A stacker's battery stands upright on the chassis floor and is drawn out forwards when it is changed. Design what it stands on and what stops it from sliding back.

- Battery: 180 mm across, 140 mm deep, 720 mm high, 44 kg. Its bottom edges are chamfered 4 mm.
- Datum: the middle of the battery's footprint. It stands on a flat 20 mm steel plate.
- A lift cylinder of 50 mm diameter stands behind it, its centre 103 mm back and 8 mm to one side. That leaves 8 mm between battery and cylinder.
- Braking at 0.31 g pushes the battery back with 134 N.
- A clamp at the top and a stop in front are separate parts.
- The front must stay open, with no edge for the battery to catch on.

Yearly number: 300.

Only 8 mm are free behind the battery, so the rear stop must be thin. One piece of 3 mm S235 sheet with a single bend does it: a flat base and an upright rear wall. There is 1 mm of play in front of the wall and 4 mm left to the cylinder.

The wall is 37 mm high. The 134 N at its top edge bend the sheet most where the bend runs into the base, 35.5 mm below: 134 × 35.5 / (180 × 3² / 6) = 18 MPa, so 3 mm is ample.

The inside radius is 4 mm, which the battery's chamfer clears. The base is 180 mm wide, like the battery, and has no sides and no front lip, so the battery slides straight out over a flat sheet.

The blank is cut by laser, bent, welded to the floor and painted with it. It has no holes.

The part in CadQuery (millimetres):

```python
"""Battery tray.

x runs back from the front edge, y up from the floor plate, z across from the middle. The middle of the battery's footprint lies at x = 70.
"""

import cadquery as cq

BATTERY = (180, 140, 720)
TRAY_T = 3
TRAY_SECTION = [BATTERY[1] - 3, (90, 7), 30]  # open to the front, where the battery slides out

floor, (_, bend), wall = TRAY_SECTION
inner = bend - TRAY_T

tray = (
    cq.Workplane("XY")
    .lineTo(floor, 0)
    .tangentArcPoint((floor + bend, bend), relative=False)
    .line(0, wall)
    .line(-TRAY_T, 0)
    .line(0, -wall)
    .tangentArcPoint((-inner, -inner), relative=True)
    .lineTo(0, TRAY_T)
    .close()
    .extrude(BATTERY[0] / 2, both=True)
)

result = tray
```
